- Keeps the coin cell of a mini stepper's counter out of children's reach, and in its place.
- Datum: the cell's centre on the underside of the circuit board.
- Cell: CR2032, 20 mm across and 3.2 mm high.
- A spring clip bridges it, 21 mm long in x, 10 mm wide in y and 3.65 mm high when empty. The cell lifts its back to 4.1 mm at its two dimples, and about 0.1 mm further between them. The cell can slide out of it along y.
- The board has two 2.4 mm holes at x = ±15, y = −7. Bosses behind them take 2.2 mm tapping screws.
- Beneath the board, 10 mm are free.
- A round wall, 49.8 mm across, surrounds the board; its centre is at y = 8.
- Adults change the cell at home. Fingers alone must not open it.
- One per stepper: 100,000 a year.

Two screws make a screwdriver necessary, which is what keeps children out. The lid is a small ABS cup, moulded with 1° of draft and 1.2 mm walls.

In plan, its hollow follows the cell and the clip with 0.5 mm of play, or 1.2 mm at the clip's ends, so the cell can't slide out from under it. The hollow is 4.65 mm deep and the whole lid 5.85 mm, less than two thirds of the room beneath the board. The clip with a cell in it sets that depth. A hollow of 4.15 mm would clear the empty clip by 0.5 mm, but with a cell in the clip only 0.05 mm would be left at the dimples and nothing between them, so the lid would press on the clip. The further 0.5 mm leaves about 0.45 mm over the clip where it stands highest.

Two flat ears, 5.6 mm wide and 1.5 mm thick, stand out from the cup at the line of the screws. They have 2.4 mm holes and round ends, which stay 0.9 mm inside the surrounding wall. The rim lies flat on the board, so no gap is left for a fingernail to lever at the cell.

The part in FreeCAD (millimetres):

```python
"""Cell lid. It shuts the coin cell in, so that only a screwdriver reaches it, and keeps it under the clip. Its rim lies on the board at z = 0. The origin is the board's centre, so the cell's centre lies at y = -8"""

import math

import FreeCAD as App
import Part
from FreeCAD import Vector

BOARD_HOLE = 2.4
LID_SCREWS = [(-15, -15), (15, -15)]
LID_WALL, LID_EAR_D, LID_EAR_T, LID_PLAY = 1.2, 5.6, 1.5, 0.5
CELL_D, CELL_H, CELL_Y = 20, 3.2, -8
CLIP_T = 0.3
CLIP_W = 10
CLIP_GAP = 20.4
CLIP_PRESS = 0.45
DIMPLE_H = 0.6
CLIP_H = CELL_H - CLIP_PRESS + DIMPLE_H + CLIP_T  # when empty
CLIP_RISE = 0.5  # room for the clip's back, which a cell lifts by CLIP_PRESS at the dimples and about 0.1 more between them

UP = Vector(0, 0, 1)
DOWN = Vector(0, 0, -1)


def rounded_rect(length, width, radius, z):
    """A wire around the cell's centre, at height z"""
    x, y = length / 2 - radius, width / 2 - radius
    centres = [(x, y), (-x, y), (-x, -y), (x, -y)]
    arcs = [
        Part.makeCircle(radius, Vector(cx, CELL_Y + cy, z), UP, 90 * i, 90 * i + 90)
        for i, (cx, cy) in enumerate(centres)
    ]
    edges = []
    for arc, following in zip(arcs, arcs[1:] + arcs[:1]):
        start = arc.valueAt(arc.LastParameter)
        end = following.valueAt(following.FirstParameter)
        edges += [arc, Part.makeLine(start, end)]
    return Part.Wire(edges)


def cup(more):
    """The room of the cell and its clip, larger by more, with 1 degree of draft"""
    height = CLIP_H + CLIP_RISE + more
    inset = height * math.tan(math.radians(1))
    length, width = CLIP_GAP + 2 + 2 * more, CLIP_W + 2 * more
    radius = more + 0.5
    clip = Part.makeLoft(
        [
            rounded_rect(length, width, radius, 0),
            rounded_rect(length - 2 * inset, width - 2 * inset, radius - inset, -height),
        ],
        True,  # solid
        True,  # ruled
    )
    cell_r = CELL_D / 2 + more
    cell = Part.makeCone(cell_r, cell_r - inset, height, Vector(0, CELL_Y, 0), DOWN)
    return cell.fuse(clip)


(left, ear_y), (right, _) = LID_SCREWS
ear_r = LID_EAR_D / 2
outline = Part.Wire(
    [
        Part.makeLine(Vector(left, ear_y - ear_r, 0), Vector(right, ear_y - ear_r, 0)),
        Part.makeCircle(ear_r, Vector(right, ear_y, 0), UP, -90, 90),
        Part.makeLine(Vector(right, ear_y + ear_r, 0), Vector(left, ear_y + ear_r, 0)),
        Part.makeCircle(ear_r, Vector(left, ear_y, 0), UP, 90, 270),
    ]
)
ears = Part.Face(outline).extrude(Vector(0, 0, -LID_EAR_T))
for x, y in LID_SCREWS:
    ears = ears.cut(Part.makeCylinder(BOARD_HOLE / 2, LID_EAR_T, Vector(x, y, 0), DOWN))

result = ears.fuse(cup(LID_PLAY + LID_WALL)).cut(cup(LID_PLAY)).removeSplitter()
Part.show(result)
```
